A lathe's drawbar, threaded M20 x 2.5 inside, pulls and pushes a chuck's plunger through this screw with 20 kN at every clamping, and the setter turns the screw from the front to match the drawbar's position, in steps under 0.5 mm that must hold by themselves. Measured from the underside of its head, the head turns in a 34 mm pocket whose floor lies 20.1 mm ahead, with an 18 mm hole for the key and a sprung 5 mm ball at radius 13.5; behind, a collar with a 25.2 mm bore, chamfered 1 mm at its front, reaches from 0.1 to 42.9 mm. It runs in grease, and 600 are needed a year.

The load reverses at every cycle, so fatigue decides, and it starts in the first thread that the drawbar grips: 20 kN / 245 mm² = 82 MPa, times a notch factor of about 3.8 for a cut thread = 310 MPa. The thread relief is thinner, 16.4 mm across, but blunter: 20 kN / 211 mm² = 95 MPa, times about 2 = 190 MPa, as I round its corners to 1.5 mm. I turn the screw from tempered 42CrMo4 bar of at least 1000 MPa, which stands about 400 MPa in reversed pull and push, 1.3 times what the thread sees.

The head is 33 mm across and 20 mm high, which leaves 0.1 mm of float at each end so that it turns freely. The 25 mm shank passes the collar and stands out 62 mm behind it, the last 36 mm threaded.

A 14 mm hexagon socket, 10 mm deep, is broached in the head; its key fits through the 18 mm hole. Round it, six dimples at radius 13.5 catch the ball. One click moves the screw 2.5 / 6 = 0.42 mm, inside the step asked for.

CAD program (CadQuery, mm):

```python
"""Draw screw. Origin: underside of the head."""

from math import cos, radians, tan
import cadquery as cq

EDGE = 0.5  # chamfer at the head's front edge
DRILL_POINT = 140
DRAW_M = 20
DRAW_THREAD = 36
DRAW_RELIEF_D, DRAW_RELIEF_W, DRAW_RELIEF_R = 16.4, 6, 1.5  # round-cornered thread relief
SHANK_D, SHANK_L = 25, 105
HEAD_D, HEAD_H, HEAD_FILLET = 33, 20, 1
SOCKET_AF, SOCKET_DEPTH, SOCKET_DRILL_DEPTH = 14, 10, 13
END_CHAMFER = 1.5
DETENT_R = 13.5
DIMPLE_D, DIMPLES = 4, 6  # 90 degree seats in the head


def point_length(d):
    return d / 2 / tan(radians(DRILL_POINT / 2))


def drilled(d, depth):
    """A drilled hole with its point, from z = 0 down."""
    return (
        cq.Workplane("XZ")
        .polyline([(0, 0), (0, -depth - point_length(d)), (d / 2, -depth), (d / 2, 0)])
        .close()
        .revolve(360, (0, 0), (0, 1))
    )


thread_end = DRAW_THREAD - SHANK_L
relief_end = thread_end + DRAW_RELIEF_W
screw = (
    cq.Workplane("XZ")
    .moveTo(0, -SHANK_L)
    .lineTo(DRAW_M / 2 - END_CHAMFER, -SHANK_L)
    .lineTo(DRAW_M / 2, -SHANK_L + END_CHAMFER)
    .lineTo(DRAW_M / 2, thread_end)
    .lineTo(DRAW_RELIEF_D / 2 + DRAW_RELIEF_R, thread_end)
    .tangentArcPoint((-DRAW_RELIEF_R, DRAW_RELIEF_R))
    .lineTo(DRAW_RELIEF_D / 2, relief_end - DRAW_RELIEF_R)
    .tangentArcPoint((DRAW_RELIEF_R, DRAW_RELIEF_R))
    .lineTo(SHANK_D / 2, relief_end)
    .lineTo(SHANK_D / 2, -HEAD_FILLET)
    .tangentArcPoint((HEAD_FILLET, HEAD_FILLET))
    .lineTo(HEAD_D / 2, 0)
    .lineTo(HEAD_D / 2, HEAD_H - EDGE)
    .lineTo(HEAD_D / 2 - EDGE, HEAD_H)
    .lineTo(0, HEAD_H)
    .close()
    .revolve(360, (0, 0), (0, 1))
)
screw = screw.cut(drilled(SOCKET_AF, SOCKET_DRILL_DEPTH).translate((0, 0, HEAD_H)))

dimple = cq.Solid.makeCone(0, DIMPLE_D / 2, DIMPLE_D / 2, cq.Vector(0, 0, -DIMPLE_D / 2))
dimples = (
    cq.Workplane("XY", origin=(0, 0, HEAD_H))
    .polarArray(DETENT_R, 90, 360, DIMPLES)
    .eachpoint(lambda loc: dimple.moved(loc))
)
screw = screw.cut(dimples)

socket = (
    cq.Workplane("XY", origin=(0, 0, HEAD_H))
    .polygon(6, SOCKET_AF / cos(radians(30)))
    .extrude(-SOCKET_DEPTH)
)
result = screw.cut(socket)
```
